Side wall of a belt conveyor's drive head, 40 a year. Datum: x from the pulley axis toward the beam, z from the beam's underside, y outward from the belt's middle.

- It closes the head's body, open at y = 14, from x = -77 to 67 and z = -19 to 80. The body has M4 threads at (x, z) = (-57, 73), (-57, -11), (61, 73), (61, 28) and 5 mm dowels at (-57, 2), (61, 62).
- Pulley bearing 25 × 42 × 9 at z = 35.7, its inner face at y = 13.85 with the pulley centred: the pulley has 0.3 mm of end play, so that the walls don't clamp its bearings.
- An 8 mm roller axle at (58, 0) ends at y = 19.8.
- A gearbox or a tube flange sits against y = 25, with four M4 screws on a 30 mm radius, above, below and beside the axis. The gearbox has a 38 mm pilot, 1.8 mm long, and turns with up to 8 N m.
- A guide rail lies on top at y = 18, with M3 screws at x = -40 and 32.

Both faces are set by neighbours, so the wall is 11 mm thick, and what counts is where the bearing sits. I mill it from 6061 and bore the 42 mm seat from the inner face, 9 mm deep. A 38 mm hole goes on through the last 2 mm: its edge is the bearing's shoulder, and the gearbox's 1.8 mm pilot centres in it without touching the bearing.

The seat must line up with the one in the body, or the pulley binds. Two reamed 5 mm dowel holes, far apart at opposite ends, do that; the four M4 screws only clamp. Their heads are sunk.

The gearbox's 8 N m puts 8 / (4 × 0.03) = 67 N on each of its screws, so M4 threads through the wall are enough. The roller's axle rests in a blind hole, 6 mm deep, and can't work its way out. The top edge has two M3 threads for the guide. The outer face is bevelled at the free end.

The part in CadQuery (millimetres):

```python
"""Head cover. Outward is -y here: the brief's y = 14 to 25 is y = -14 to -25."""

import math
import cadquery as cq

PITCH = {3: 0.5, 4: 0.7, 5: 0.8, 6: 1, 8: 1.25, 10: 1.5}
CLEARANCE = {3: 3.4, 4: 4.5, 5: 5.5, 6: 6.6, 8: 9, 10: 11}
COUNTERBORE = {3: 6, 4: 8, 5: 10, 6: 11, 8: 15, 10: 18}
beam_x = -430
beam_w = 45
beam_h = 80
belt_t = 2
belt_z = 83
return_z = 17
guide_w = 9
head_guide_x = -501
guide_y = (beam_w - guide_w) / 2
head_guide_screw_xs = (-36, 36)
drive_x, head_left, head_bottom, head_w = -497, -77, -19, 50
head_right = beam_x - drive_x
bevel_l, bevel_angle = 15, 20
cavity_w = 28
pulley_d = 94.6
axis_z = belt_z - pulley_d / 2
seat_d = 42
seat_w = 9
head_hole = 38
roller_d = 30
axle_d = 8
axle_seat = 6
snub = (58, return_z - belt_t - roller_d / 2)
flange_r = 30

cheek_y = cavity_w / 2
head_screws, head_dowels = [(-57, 73), (-57, -11), (61, 73), (61, 28)], [(-57, 2), (61, 62)]
flange_screws = [(flange_r, 0), (0, flange_r), (-flange_r, 0), (0, -flange_r)]

# Drilling planes; on the inner face the local axes are (z, x)
inner = cq.Workplane("ZX", origin=(0, -cheek_y, 0))
outer = cq.Workplane("XZ", origin=(0, -head_w / 2, 0))
top = cq.Workplane("XY", origin=(head_guide_x - drive_x, -guide_y, beam_h))
guide_screws = [(x, 0) for x in head_guide_screw_xs]

# The plate, with the bevel at the free end
fall = bevel_l * math.tan(math.radians(bevel_angle))
piece = (
    cq.Workplane("XY", origin=(0, 0, head_bottom))
    .polyline([
        (head_left, -cheek_y),
        (head_right, -cheek_y),
        (head_right, -head_w / 2),
        (head_left + bevel_l, -head_w / 2),
        (head_left, -head_w / 2 + fall),
    ])
    .close()
    .extrude(beam_h - head_bottom)
)

# The bearing seat and its lead-in
piece = (
    piece.copyWorkplane(inner)
    .pushPoints([(axis_z, 0)])
    .cboreHole(head_hole, seat_d, seat_w)
    .faces(">Y")
    .edges("%CIRCLE")
    .chamfer(0.5)
)

# flange
piece = (
    piece.copyWorkplane(outer)
    .pushPoints([(x, axis_z + z) for x, z in flange_screws])
    .hole(4)
)

# axle
piece = (
    piece.copyWorkplane(inner)
    .pushPoints([(snub[1], snub[0])])
    .hole(axle_d + 0.1, axle_seat)
)

# guide: the thread, then the drill that goes deeper
piece = piece.copyWorkplane(top).pushPoints(guide_screws).hole(3, 7)
piece = piece.copyWorkplane(top).pushPoints(guide_screws).hole(3 - PITCH[3], 7 + 3 * PITCH[3])

# body
piece = (
    piece.copyWorkplane(outer)
    .pushPoints(head_screws)
    .cboreHole(CLEARANCE[4], COUNTERBORE[4], 4.5)
)

# dowel
piece = (
    piece.copyWorkplane(inner)
    .pushPoints([(z, x) for x, z in head_dowels])
    .hole(5.02)
)

result = piece
```
